- Job: close the rear end of a robot's battery bay, keep its two side walls square, and carry a plastic docking panel on the outside.
- Datum: top of the steel floor plate, on the centre line.
- Side walls: steel, inner faces at y ±117.2. Each turns inward at the top with a 5 mm inside radius; the flange's underside is at 192.9.
- Docking panel: four M4 screws from outside, at y ±100, heights 55.7 and 107.7. They reach 7 mm past its seat.
- Behind the panel, four contact studs at y ±22 and ±66, height 69.7, must be reachable from inside the bay. A sensor's plug, 12 mm wide, needs a way through at y 0, height about 96.
- Load: a mast above passes 155 N sideways into the tops of the side walls.
- Indoors; 200 a year.

The wall works in its own plane, so a flat plate is enough. I cut it by laser from 4.76 mm S235, which welds to the steel walls and floor. Even across the 84.5 mm left beside its opening, 155 N is about 0.4 MPa of shear.

The docking screws set the thickness. 4.76 mm takes nearly seven turns of M4, so the threads go straight into the plate and need no nuts inside the bay.

The plate is 191.7 mm high and stops 1.2 mm under the flanges. Its top corners are cut off by 7 mm to clear the 5 mm bends.

One opening, 150 x 44 mm, serves studs and plug. It reaches 9 mm past the outer studs and 8 mm below them, and leaves about 25 mm of plate between its ends and the screws at y ±100.

CAD program (OpenSCAD, mm):

```openscad
// Rear bulkhead.

$fn = 96;

FASCIA_SCREWS = [for (y = [-100, 100], z = [84, 136]) [y, z]];
FLOOR_Z = 22;
FLOOR_T = 6.35;
FLOOR_TOP = FLOOR_Z + FLOOR_T;
WEB_T = 4.76;
WEB_BEND = 5;
WEB_Y = 122;
BULKHEAD_TOP = 220;
BULKHEAD_PORT = [150, 44];
BULKHEAD_PORT_Z = 112;

module rounded_rectangle(size, r) {
    offset(r = r)
        square([size[0] - 2 * r, size[1] - 2 * r], center = true);
}

// Wall outline with its top corners chamfered.
module blank() {
    w = WEB_Y - WEB_T;
    h = BULKHEAD_TOP - FLOOR_TOP;
    c = WEB_BEND + 2;
    polygon([[-w, 0], [w, 0], [w, h - c], [w - c, h], [-w + c, h], [-w, h - c]]);
}

// An end wall of the bay. Each entry of holes is [diameter, [[y, z], ...]].
module bulkhead(opening, opening_z, holes) {
    rotate([90, 0, 90])
        linear_extrude(height = WEB_T)
            difference() {
                blank();
                translate([0, opening_z - FLOOR_TOP])
                    rounded_rectangle(opening, 12);
                for (hole = holes, spot = hole[1])
                    translate([spot[0], spot[1] - FLOOR_TOP])
                        circle(d = hole[0]);
            }
}

bulkhead(BULKHEAD_PORT, BULKHEAD_PORT_Z, [[4, FASCIA_SCREWS]]);
```
